In a small two-cell lithium battery, the cells must not slide forward into the circuit board during a crash. Please design the wall between them.

Take the wall's centre as datum, x across, y up, mm. The space is 17 wide and 13.8 high, and 2.5 deep from the cells' ends to the board. On each side the pack's shell has an upright rib, from x ±7.6 outward, that stands between wall and board, 1.1 to 1.2 in front of the cells' ends. The two cells weigh 30 g together; in a crash at 5 m/s that ends within 10 mm they push with about 38 N. Their four tabs, each 4 wide and 0.15 thick, come through at x ±5, y -3.45 and 2.95, and are folded and soldered to the board in the space in front of the wall. A row of live solder legs stands out of the board along y 0, over nearly its whole width, and two small ones, of the charger's socket, at x ±1, y -5. Neither the wall nor the tabs may touch the legs.

Build 12,000 a year; it's a cheap part inside a sealed pack.

Being next to cells and live solder, this is an insulating, flame-retardant plate: PC-ABS V0, moulded, with all its shape on one side.

The plate is 16.8 x 13.4 mm and 1 mm thick, so the soft cells bear on a full flat face and not on an edge. Four slots, 4.8 x 1.1 mm, pass the tabs with room to thread them.

The plate's side edges lap the shell's ribs by 0.8 mm each and pass the push to them. Two ribs on the plate, 1.3 mm high and 14.6 mm long, fit between the shell's and stiffen the plate over that span of 15.2 mm. At 38 N the bending moment is 38 x 15.2 / 8 = 72 N mm, and the stress at the ribs' tips about 27 MPa; PC-ABS yields at about 55. The plate bends by less than 0.2 mm, and its ribs may then come to lean on the board.

The ribs stand 1.6 mm above and below the middle, which leaves a lane of about 2.2 mm for the row of solder legs. They also fence this row off from the folded tabs, which lie outside them. No rib fences the two small legs; the lower tabs' edges lie 2 mm from the middles of these, and stay there once soldered. Between plate and board only 1.3 mm is sure to stay free, so all the legs must be trimmed to stand out by 1 mm at most. This must be done before any tab is soldered to the board; after that the legs are live, and cutters could short the cells. Plate and ribs together take 2.3 mm of the 2.5 mm depth, and the plate alone 1 mm of the 1.1 to 1.2 mm behind the shell's ribs, so the pieces go in without force and the cells can move only 0.1 to 0.2 mm before the plate is stopped.

The part in build123d (millimetres):

```python
"""Bulkhead."""

import functools
from build123d import *

DRAFT = 1
BOARD_T = 1
RAIL_TOP = 24.2
PACK_Z = RAIL_TOP
CELL = (16.8, 61.5, 6.4)
TAB_X = 5
TAPE_T = 0.05
PACK_BOARD_W = 16.8
PACK_BOARD_H = 13.4
LID_TOP = PACK_Z + 1
PACK_RIB = 1.3
CELL_Z = LID_TOP + TAPE_T
TAB_Z = [CELL_Z + (k + 0.5) * CELL[2] for k in range(2)]
LEG_Z = 31.9


def level(z):
    return Plane.XY.offset(z)


def oblong(x0, x1, y0, y1):
    return [(x0, y0), (x1, y0), (x1, y1), (x0, y1)]


def outline(plane, points, inset=0):
    """A sketch through points on a plane, drawn in by inset."""
    area = sum(a[0] * b[1] - b[0] * a[1] for a, b in zip(points, [*points[1:], points[0]]))
    with BuildSketch(plane) as sketch:
        Polygon(*(points if area > 0 else points[::-1]), align=None)
        if inset:
            offset(amount=-inset, kind=Kind.INTERSECTION)
    return sketch.sketch


def drafted(points, z0, z1, angle=DRAFT, inset=0):
    """An outline at z0, extruded to z1; its walls lean in by angle."""
    way = 1 if z1 > z0 else -1
    with BuildPart() as block:
        extrude(outline(level(z0), points, inset), abs(z1 - z0), dir=(0, 0, way))
        draft([f for f in block.faces() if abs(f.normal_at().Z) < 0.5], Plane((0, 0, z0), z_dir=(0, 0, way)), angle)
    return block.part


@functools.cache
def make_bulkhead():
    """Takes the cells' ends over their whole face; two ribs toward the board stiffen it and part the tabs from the row of solder legs."""
    middle = LID_TOP + PACK_BOARD_H / 2
    with BuildPart() as wall:
        add(small_board(PACK_BOARD_W, PACK_BOARD_H))
        for z in (LEG_Z - 1.6, LEG_Z + 1.6):
            add(drafted(oblong(-7.3, 7.3, z - middle - 0.5, z - middle + 0.5), BOARD_T, BOARD_T + PACK_RIB))
        with BuildSketch():
            with Locations(*((side * TAB_X, z - middle) for side in (1, -1) for z in TAB_Z)):
                SlotOverall(4.8, 1.1)
        extrude(amount=BOARD_T, mode=Mode.SUBTRACT)
    return wall.part


def small_board(wide, high):
    with BuildPart() as board:
        with BuildSketch():
            RectangleRounded(wide, high, 0.5)
        extrude(amount=BOARD_T)
    return board.part


result = make_bulkhead()
```
